- This pinion carries one wheel and drives another in a servo's gear train. It turns freely on a fixed, hardened 1.99 mm pin at up to 9,600 rpm.
- Heights from the face of the brass bush below it; a thrust washer lies at 3.35.
- Carried wheel: aluminium, made separately, 14.7 across, at 0.2 to 1.4. It brings 0.029 N m at stall, and its hole can be cut to suit.
- Driven wheel: 48 teeth, module 0.3, profile shift -0.5, axis 9.0 away, teeth at 1.8 to 3.2.
- Lubrication: grease put in once, at assembly.
- Needed: 20,000 a year.

At 9,600 rpm the bore slides at about 1 m/s on a steel pin, with one greasing for life. Phosphor bronze makes the pinion its own bearing, and the load allows it: 0.029 N m at 1.8 mm is about 16 N.

The centre distance gives 12 teeth of module 0.3. A shift of +0.5 matches the wheel and avoids undercut. The bore is reamed to 2.02, which leaves 0.57 under the tooth roots.

Only 0.4 lies between the two wheels, too little for a hob to run out. So the teeth are cut along the whole 3.2 mm, and over the lower 1.3 their tips are turned down to 3.9. The carried wheel has a matching toothed hole and presses on against the shoulder. The shortened teeth carry the torque, so the press needn't be tight and closes the bore very little. A 0.25 chamfer leads the wheel on.

The model, in build123d:

```python
"""First pinion, standing on z = 0, which lies 0.1 above the bush's face. The heights listed for gears and pin count from the servo's underside, with that face at 26.0."""

import math
from collections import namedtuple
from build123d import *

BACKLASH, FINE_WHEEL_BACKLASH, OUTPUT_BACKLASH = 0.025, 0.15, 0.08
Gear = namedtuple("Gear", "module teeth shift addendum foot top backlash", defaults=[BACKLASH])
FIRST_WHEEL = Gear(0.3, 48, -0.5, 1, 26.2, 27.4, FINE_WHEEL_BACKLASH)
FIRST_PINION = Gear(0.3, 12, 0.5, 0.9, 26.1, 29.3)  # 16 N at stall, 180 MPa at the root over its thin rim
THIRD_PINION = Gear(0.5, 10, 0.4, 0.9, 29.6, 36.6)  # 158 N, 330 MPa
OUTPUT_WHEEL = Gear(0.5, 33, -0.4, 1, 29.7, 34.0, OUTPUT_BACKLASH)
PRESSURE_ANGLE = 20
FIRST_SPIGOT_D = 3.9
SPIGOT_LEAD = 0.25
OUTPUT_X = -10.0
CENTRE_X = OUTPUT_X + OUTPUT_WHEEL.module * (OUTPUT_WHEEL.teeth + THIRD_PINION.teeth) / 2
Pin = namedtuple("Pin", "x d length foot gear_bore bush_bore bush_d washer_z")
CENTRE_PIN = Pin(CENTRE_X, 1.99, 14.2, 24.2, 2.02, 2.0, 4.0, 29.35)  # 220 N at stall bend it by 0.03, at 500 MPa


def polar(radius, angle):
    return radius * math.cos(angle), radius * math.sin(angle)


def tip_d(gear):
    return gear.module * (gear.teeth + 2 * gear.addendum + 2 * gear.shift)


def root_d(gear):
    return gear.module * (gear.teeth - 2.5 + 2 * gear.shift)


def toothed(gear, outside_d=None, less=0.0):
    """The outline of an involute gear with a tooth on +x, topped to outside_d and thinned all round by less."""
    alpha, pitch_r = math.radians(PRESSURE_ANGLE), gear.module * gear.teeth / 2
    base_r, root_r, tip_r = pitch_r * math.cos(alpha), root_d(gear) / 2 - less, (outside_d or tip_d(gear)) / 2 - less
    thickness = gear.module * (math.pi / 2 + 2 * gear.shift * math.tan(alpha) - gear.backlash) - 2 * less
    start_r = max(base_r, root_r)

    def half(r):
        roll = math.acos(min(base_r / r, 1))
        return thickness / (2 * pitch_r) + math.tan(alpha) - alpha - math.tan(roll) + roll

    flank, step = [start_r + (tip_r - start_r) * share for share in (0, 0.1, 0.3, 0.65, 1)], 2 * math.pi / gear.teeth
    with BuildLine() as tooth:
        for side in (-1, 1):
            for radii in (flank[:3], flank[2:]):
                ThreePointArc(*[polar(r, side * half(r)) for r in radii])
            if start_r > root_r:
                Line(*[polar(r, side * half(start_r)) for r in (root_r, start_r)])
        ThreePointArc(*[polar(tip_r, side * half(tip_r)) for side in (-1, 0, 1)])
        ThreePointArc(*[polar(root_r, step / 2 + side * (step / 2 - half(start_r))) for side in (-1, 0, 1)])
    with BuildSketch() as outline:
        make_face([edge.rotate(Axis.Z, 360 * k / gear.teeth) for k in range(gear.teeth) for edge in tooth.edges()])
    return outline.sketch


FIRST_SPIGOT = (FIRST_WHEEL.top, FIRST_PINION.foot)
gear = FIRST_PINION
bore_d = CENTRE_PIN.gear_bore
spigot_d = FIRST_SPIGOT_D
spigot = FIRST_SPIGOT

with BuildPart() as part:
    extrude(toothed(gear), gear.top - gear.foot)
    if spigot:
        shoulder, end = (z - gear.foot for z in spigot)
        with BuildSketch(Plane.XZ):
            Polygon((spigot_d / 2, shoulder), (spigot_d / 2, end + math.copysign(SPIGOT_LEAD, shoulder - end)), (spigot_d / 2 - SPIGOT_LEAD, end),
                    (tip_d(gear), end), (tip_d(gear), shoulder), align=None)
        revolve(axis=Axis.Z, mode=Mode.SUBTRACT)
    Hole(bore_d / 2)

result = part.part
```
